A scrubber's bumper is bolted to the front of an 8 mm steel plate that sticks out from an upright 6 mm steel wall. Four of these parts, 3,200 a year, stiffen that plate against the wall, one behind each front bumper bolt. Take the corner between the plate's top and the wall's front as datum: the bumper's shelf begins 60 mm ahead, and a charging-contact carrier overhangs from 30 mm up. Behind two of the four, an opening in the wall starts 14 mm up. A 1,000 N push at the bumper's lower edge, 72 mm below the middle of the plate, bends the plate by 72 Nm, and an off-centre hit may put half of that on one part. The area is splashed with detergent.

Welding to both neighbours calls for mild steel, and a flat wedge is all that the corner needs. It is laser cut from 6 mm plate and coated with the frame.

The gusset is 58 mm long, which leaves 2 mm to the bumper's shelf. It is 18 mm high at the wall, 12 mm under the contact carrier, and slopes to 6 mm at its front, where the plate can do without it: the push is level, so the moment is the same all the way to the wall, and a strip of plate only 80 mm wide takes 36 Nm at 36,000 / (80 x 8² / 6) = 42 MPa.

With 36 Nm on one gusset and no help from the plate, the stress at the wall is 36,000 / (6 x 15² / 6) = 160 MPa, as the rounded corner there leaves 15 of the 18 mm to weld to. Where the opening leaves only 14 mm, it is 184 MPa, still below the steel's 235 MPa. The three upper corners are rounded, for hands and so that the coating doesn't thin there. The one at the wall needs it because of the two openings, where a square corner would stand free, 4 mm above the wall's edge. Its 3 mm radius ends 1 mm above that edge, so it takes nothing from the weld there. All four gussets have it, so they stay one part; at the other two, the weld fills the notch that it leaves against the wall.

The model, in CadQuery:

```python
"""Nose gusset."""

import cadquery as cq

PLATE = 6
NOSE_GUSSET = (58, 6, 18)  # behind each of the bumper's bolts: long, and high at its front and its back


def make_nose_gusset():
    long, front, back = NOSE_GUSSET
    gusset = (
        cq.Workplane("YZ")
        .polyline([(0, 0), (0, back), (-12, back), (-long, front), (-long, 0)])
        .close()
        .extrude(PLATE)
    )
    # at the wall's openings its upper corner stands free
    for y, z, radius in [(0, back, 3), (-12, back, 10), (-long, front, 3)]:
        gusset = gusset.edges(cq.selectors.NearestToPointSelector((PLATE / 2, y, z))).fillet(radius)
    return gusset


result = make_nose_gusset()
```
